The welded frame of a clean-room machine needs uprights between its bottom members, whose top face is at 160 mm, and its roof rails, whose underside is at 2080 mm. Both are 50 mm wide, and skins lie flush against their outer faces, so an upright may not stand proud of them. Each carries up to 1 kN from the roof and its fan units. Both ends are welded shut against the rails, and thin steel skins are stitched to the outer side. The air holds traces of acid. 96 are needed a year.

Square tube of 50 × 50 × 2 in stainless 304 matches the 50 mm rails, so that skins lie flat across the joints, and it welds to them without a change of metal. The length is 2080 − 160 = 1920 mm, sawn square.

Strength isn't critical. The section is about 374 mm², so 1 kN gives 2.7 MPa. With pinned ends Euler's formula gives just over 70 kN, but that is about 190 MPa, close to the 210 MPa proof stress of 304, where the steel has already softened. A real post would buckle at some 40 kN, still 40 times the load. The width comes from the rails, and the 2 mm wall gives the stitch welds enough metal.

Welding closes both ends. A 4 mm hole through one wall, 75 mm from the end, lets the hot air out; without it, the pressure would blow through the last of the weld. No other machining is needed.

CAD program (CadQuery, mm):

```python
"""Post. z = 0 is its lower end, which stands at 160 mm in the frame."""

import cadquery as cq

HEIGHT = 2140
SKIRT_Z = 100
ROOF_T = 10
TUBE = 50
TUBE_WALL = 2
VENT_D = 4
PAD_T = 10
BASE_Z = (SKIRT_Z + PAD_T, SKIRT_Z + PAD_T + TUBE)
TOP_RAIL_Z = (HEIGHT - ROOF_T - TUBE, HEIGHT - ROOF_T)


def box_tube(length, wall=TUBE_WALL, size=(TUBE, TUBE)):
    """Along z, with a vent for welding."""
    outside = cq.Workplane("XY").rect(*size).extrude(length).edges("|Z").fillet(2 * wall)
    inside = (
        cq.Workplane("XY")
        .rect(size[0] - 2 * wall, size[1] - 2 * wall)
        .extrude(length)
        .edges("|Z")
        .fillet(wall)
    )
    vent = (
        cq.Workplane("YZ", origin=(size[0] / 2, 0, 1.5 * TUBE))
        .circle(VENT_D / 2)
        .extrude(-wall)
    )
    return outside.cut(inside).cut(vent)


result = box_tube(TOP_RAIL_Z[0] - BASE_Z[1])
```
